A glass conveyor's belt rail stands on short supports, which rise from level floor beams. This is one support.
- The floor beam's top is level and 100 mm wide.
- The rail's rear face leans back 6 degrees. Measured up that face from the floor beam, the rail reaches from 357 to 407 mm.
- The support stands behind that face and joins both neighbours for good.
- A moving carriage passes overhead: keep below 430 mm on the same scale.
- Load: 3.2 kN downward at the worst-placed support, from 250 kg of glass per metre, acting 20 mm ahead of the rail's rear face.
- Indoors, with some splashed water.
- 300 a year.

The load stands ahead of the support, so it bends as well as presses. A closed tube suits both, and its flat front gives the rail a full face to weld to. I take 60 x 60 x 3 box section in S235. Its axis lies 30 mm behind the rail's face and so 50 mm behind the load: 3,200 N x 50 mm = 160 N m, or 14 MPa, plus 5 MPa of direct pressure.

On the 100 mm floor beam, 60 mm leaves 20 mm each side for the weld. The lower end is sawn at 6 degrees, so the leg takes its lean from the beam without a fixture wedge. The upper end is square. The length is 410 mm on the axis and 413 mm at the front face, which covers the rail's full height and stays 17 mm under the carriage's limit. Two saw cuts make the whole part.

The foot is welded shut, so splashed water that ran in at an open top would stand inside and rust the wall. A push-in plug for 60 x 60 x 3 tube therefore closes the top after painting. Its 5 mm head reaches 418 mm at the front face, still 12 mm under the carriage's limit.

The part in CadQuery (millimetres):

```python
"""Leg. z runs up its axis from the floor beam's top. The front face, which meets the rail, is at y = -30; its foot lies at z = -3.
A bought plug closes the top after painting."""

import math
import cadquery as cq

LEAN = 6
SMALL_TUBE = (60, 60, 3)
LEG_LENGTH = 410


def tan(angle):
    return math.tan(math.radians(angle))


w, h, wall = SMALL_TUBE
stock = cq.Workplane("XY", origin=(0, 0, -h))

bore = (
    stock.rect(w - 2 * wall, h - 2 * wall)
    .extrude(LEG_LENGTH + h)
    .edges("|Z")
    .fillet(wall)
)

foot = (
    cq.Workplane("YZ")
    .polyline([(-h, -h * tan(LEAN)), (h, h * tan(LEAN)), (h, -2 * h), (-h, -2 * h)])
    .close()
    .extrude(w, both=True)
)

result = (
    stock.rect(w, h)
    .extrude(LEG_LENGTH + h)
    .edges("|Z")
    .fillet(2 * wall)
    .cut(bore)
    .cut(foot)
)
```
